- Two equal pieces, side by side, form the cooking surface of a charcoal grill. This is one of them.
- Each rests on two level ledges, front and rear. The ledges' inner edges are 382 mm apart, and the upright walls behind them 406 mm.
- Across the grill, the pair has 564 mm between two wire uprights.
- The rim of the firebox is 9 mm above the ledges; the surface should not stand above it.
- Load: 100 N, at worst one heavy pot on a few bars at mid-span.
- Gaps at most 20 mm wide, so that food does not fall through.
- Direct heat from charcoal, fat, salt and washing. It should store heat for searing and lift out by hand.
- 60,000 a year.

Searing asks for mass in the bars, so the grate is sand-cast iron, enamelled against rust. It measures 280 × 401 mm. The 401 mm length leaves 2.5 mm at each wall, and even when it is pushed fully to one side, 6.6 mm still lies on the far ledge.

The thickness is 7 mm, 2 mm below the rim. The bars run front to back. A 100 N pot on five bars gives 100 × 382 / 4 = 9,550 N·mm over 5 × 35 mm³, or 55 MPa, which grey iron stands.

Bars are 4.8 mm wide on top and narrow downward by 3 degrees a side, so the pattern draws from the sand. The gaps open from 14.7 to 15.4 mm and let fat fall through. Two cross ribs, 7 mm wide, cut the free bar length to 123 mm.

Each grate weighs about 1.8 kg.

CAD program (CadQuery, mm):

```python
"""Grate."""

import cadquery as cq

GRATE_W, GRATE_D, GRATE_T, GRATE_PITCH, GRATE_GAP = 280, 401, 7, 19.5, 14.7
GRATE_ROW = (GRATE_D - 10) / 3

# The YX plane faces down: local x runs along the grate's depth
outline = cq.Sketch().rect(GRATE_D, GRATE_W).vertices().fillet(6)
grate = cq.Workplane("YX").placeSketch(outline).extrude(GRATE_T, taper=3)

gaps = (
    cq.Workplane("YX")
    .rarray(GRATE_ROW, GRATE_PITCH, 3, 14)
    .slot2D(GRATE_ROW - 7, GRATE_GAP)
    .extrude(GRATE_T, taper=-3)
)

result = grate.cut(gaps)
```
